A 17 kg bench cabinet stands on four rubber feet. This part carries two of them and holds them below the cabinet's flat steel deck.

- Datum: the plane on which the feet bear, midway between the two feet.
- Feet: 25 mm across at the top, 240 mm apart, each held by an M5 screw from below that reaches 6.4 mm above the datum.
- Deck: its flat underside lies 14.5 mm above the datum; the part is fixed to it for good.
- Room under the deck: 300 mm along the row of feet and 66 mm across, centred.
- Load: 210 N upward on each foot, from a 5 g shock shared by four feet.
- Dry workshop, indoors.
- 800 a year.

The feet need a flat seat 14.5 mm below the deck, with a thread in it and room for the screw's end. A hat section in 1.5 mm DC01 does this in one piece, laser-cut and folded on standard tools.

The crown is 32 mm wide over the webs, which leaves 26 mm flat between the bends, just enough for the 25 mm foot. Two 6.4 mm holes, 240 mm apart, take pressed-in M5 nuts. The hollow above them is 13 mm high, so nut and screw end stay clear of the deck.

The foot bears on nearly the whole 29 mm between the webs, so much of its load enters the crown close to them and bends it little.

Laps of 12 mm on both sides lie flat under the deck for spot welds. They are folded before the webs. The whole is 280 mm long and 59 mm wide.

The model, in OpenSCAD:

```openscad
// Foot rail.

$fn = 96;

SHEET = 1.5;
BEND_R = 1.5;
BEND_OUT = BEND_R + SHEET;
CLINCH_SHANK = 6.4;  // size 5
FOOT_X = 120;
RAIL_L = 280;
RAIL_H = 16;
RAIL_CROWN = 32;
RAIL_LAP = 12;

eps = 0.01;

crown = RAIL_CROWN - 2 * BEND_OUT;
web_y = RAIL_CROWN / 2;        // outer face of the web
lap_y = web_y + BEND_R;        // where the lap's flat starts
lap_z = RAIL_H - SHEET - BEND_OUT;  // where the web's flat ends

function arc(centre, r, from, to, steps = $fn / 4) =
    [for (i = [0:steps])
        let (a = from + (to - from) * i / steps)
        centre + r * [cos(a), sin(a)]];

// Section of the bent sheet, across the rail
module section() {
    half = concat(
        // underside, from the crown outwards
        arc([crown / 2, BEND_OUT], BEND_OUT, -90, 0),
        arc([lap_y, lap_z], BEND_R, 180, 90),
        // spot welded under the deck
        [[lap_y + RAIL_LAP, lap_z + BEND_R],
         [lap_y + RAIL_LAP, lap_z + BEND_OUT]],
        // upper side, back to the crown
        arc([lap_y, lap_z], BEND_OUT, 90, 180),
        arc([crown / 2, BEND_OUT], BEND_R, 0, -90)
    );
    polygon(concat(
        half,
        [for (i = [len(half) - 1:-1:0]) [-half[i][0], half[i][1]]]
    ));
}

module rail() {
    difference() {
        rotate([90, 0, 90])
            linear_extrude(height = RAIL_L, center = true)
                section();
        for (x = [-FOOT_X, FOOT_X])
            translate([x, 0, -eps])
                cylinder(d = CLINCH_SHANK, h = SHEET + 2 * eps);
    }
}

rail();
```
